A flat seal is needed between an air cylinder's housing and its bottom cap, both aluminium, in a pneumatic gripper at up to 6.5 bar. All positions count from the cylinder's axis. The cap's spigot, 58.3 mm across, passes through the seal. Two air feeds cross the joint 37.5 mm out, at 12° and 48°; they are 3.3 mm wide in the housing and 4 mm in the cap, and must be sealed from each other, from the cylinder and from outside. A 7 mm bolt hole lies between them, 39.5 mm out at 30°, and must stay outside the seal. The housing will have a recess 0.8 mm deep that follows your outline with 1.2 mm to spare, and the faces close metal to metal. We need 1,500 a year.

The recess sets the squeeze: a sheet 1 mm thick in 0.8 mm is pressed by a fifth, however hard the screws are tightened. NBR-bound cork suits oily compressed air, and the 1.2 mm margin gives it room to spread.

One piece seals all three passages. A ring from 58.8 to 66 mm surrounds the spigot with about 0.2 mm clearance. Two ears, 10 mm wide, reach out to the feeds, and each has a 5 mm hole that stays clear of the 4 mm passage. That leaves 2.5 mm of seal round the hole's outer side and 5.6 mm toward the cylinder. The ears pass on either side of the bolt hole.

The outline is cut from sheet in one stroke of a steel-rule die. The ears' roots have 2 mm fillets, which a bent rule can follow and which don't start a tear.

The part in build123d (millimetres):

```python
"""Gasket. Seals the cap and both air feeds, squeezed by a fifth"""

from build123d import *

FACET_ANGLES = (30, 150, 270)
PORT_SIDE = FACET_ANGLES[0]         # the air ports lie under this facet
ROOF = 23.5
MOUTH_D = 58.4
PORT_SPREAD = 18
PORTS = ((PORT_SIDE - PORT_SPREAD, 4.5), (PORT_SIDE + PORT_SPREAD, ROOF))   # angle and height: opening, closing; both clear of the piston seal's travel
FEED_R = 37.5
GASKET_D, GASKET_T, GASKET_EAR_W, GASKET_HOLE_D = 66, 1, 10, 5
GASKET_PLAY = 0.2
GASKET_FILLET = 2


def ring(r, angles, z=0, flip=False):
    """Places on a circle, X pointing outward; flipped for work from below."""
    return [Rot(0, 0, a) * Pos(r, 0, z) * Rot(180 * flip, 0, 0) for a in angles]


def gasket_outline(grow=0):
    """A disc over the bore with an ear at each air feed."""
    with BuildSketch() as outline:
        Circle(GASKET_D / 2 + grow)
        with Locations(*ring(FEED_R / 2, [angle for angle, _ in PORTS])):
            SlotCenterToCenter(FEED_R, GASKET_EAR_W + 2 * grow)
        roots = outline.edges().filter_by(GeomType.LINE).vertices().sort_by_distance((0, 0, 0))[:2 * len(PORTS)]
        fillet(roots, GASKET_FILLET - grow)
    return outline.sketch


with BuildPart() as gasket:
    with BuildSketch():
        add(gasket_outline())
        Circle(MOUTH_D / 2 + GASKET_PLAY, mode=Mode.SUBTRACT)
        with Locations(*ring(FEED_R, [angle for angle, _ in PORTS])):
            Circle(GASKET_HOLE_D / 2, mode=Mode.SUBTRACT)
    extrude(amount=GASKET_T)

result = gasket.part
```
